- Job: one side of a weighing lever under a scale's platform. It takes the load close to the pivot and passes it to a cross tube.
- Datum: the pivot knife's edge, pointing down. The load knife's edge points up, 30 mm along and level with it.
- Both knives are 6.05 mm square, stand on edge, and must sit firmly and square to the arm.
- A 20 mm cross tube is centred 57 mm along, at the same height.
- Beside each edge, 4.5 mm beyond it on the side it points to, sits a rivet with a 2.5 mm shank. Its head keeps the neighbouring bearing away.
- The neighbouring bearings leave 10.5 mm for the arm with a 1.5 mm rivet head on each side.
- Worst load: 1,500 N down on the load knife, 1,400 N up at the pivot. They act 7.5 and 7 mm to opposite sides of the arm.
- Dry indoor use; 8,000 a year.

The 30 mm between the edges sets the scale's ratio, so both knife seats belong in one flat piece. I cut it from 6 mm S355 plate, which welds well, and broach two 6 mm square seats on their corners; the knives press in with 0.05 mm of interference. A 1.2 mm round relief at each working edge keeps the seat off it.

The arm is 24 mm deep. At the load knife, seat and rivet hole leave about 5,050 mm⁴, so bending gives 1,400 x 30 x 14 / 5,050 = 116 MPa, a third of yield. The sideways offsets add twist, which a load test must prove.

A 28 mm boss leaves 3.9 mm of metal round the 20.2 mm tube hole. The rivet holes are 2.7 mm. Paint follows welding, with the seats masked.

The model, in FreeCAD:

```python
"""Lever arm, lying flat: the origin is the pivot knife's edge, and heights, called z below, run along the model's Y."""

from math import sqrt

import FreeCAD as App
import Part
from FreeCAD import Vector

KNIFE = 6.05
KNIFE_SEAT = 6
EDGE_RELIEF = 1.2
KNIFE_HALF = KNIFE / sqrt(2)
POINT_AT = 4.5
LOAD_ARM = 30
LEVER_H = 24
ARM_T = 6
CROSS_Y = 57
CROSS_HOLE = 20.2
CROSS_BOSS = 28
RIVET_HOLE = 2.7


def squares(edges, size, t):
    """Square holes for knives whose edges lie at (x, z) and point up (1) or down (-1)."""
    half = size / sqrt(2)
    holes = []
    for x, z, way in edges:
        centre = Vector(x, z - way * KNIFE_HALF, -t / 2)
        corners = [
            centre + Vector(half, 0, 0),
            centre + Vector(0, half, 0),
            centre + Vector(-half, 0, 0),
            centre + Vector(0, -half, 0),
        ]
        face = Part.Face(Part.makePolygon(corners + corners[:1]))
        holes.append(face.extrude(Vector(0, 0, t)))
    return holes


def seats(edges, t):
    """They grip the knives' sides and leave the working edges free."""
    reliefs = [Part.makeCylinder(EDGE_RELIEF / 2, t, Vector(x, z, -t / 2)) for x, z, _ in edges]
    return [square.fuse(relief) for square, relief in zip(squares(edges, KNIFE_SEAT, t), reliefs)]


ARM_EDGES = [(0, 0, -1), (LOAD_ARM, 0, 1)]
ARM_POINTS = [(x, z + way * POINT_AT) for x, z, way in ARM_EDGES]


def lever_plate(blank, edges, t, points=()):
    """A flat member of a base lever, with a boss round the cross tube; the welding jig holds it by its knife seats."""
    cross = Vector(CROSS_Y, 0, -t / 2)
    plate = blank.fuse(Part.makeCylinder(CROSS_BOSS / 2, t, cross))
    plate = plate.cut(Part.makeCylinder(CROSS_HOLE / 2, t, cross))
    for seat in seats(edges, t):
        plate = plate.cut(seat)
    for x, z in points:
        plate = plate.cut(Part.makeCylinder(RIVET_HOLE / 2, t, Vector(x, z, -t / 2)))
    return plate.removeSplitter()


blank = Part.makeBox(
    CROSS_Y + LEVER_H / 2, LEVER_H, ARM_T, Vector(-LEVER_H / 2, -LEVER_H / 2, -ARM_T / 2)
)
end_corners = [
    e for e in blank.Edges if abs(e.CenterOfMass.z) < 1e-6 and e.CenterOfMass.x < 0
]
blank = blank.makeFillet(5, end_corners)

result = lever_plate(blank, ARM_EDGES, ARM_T, ARM_POINTS)
Part.show(result)
```
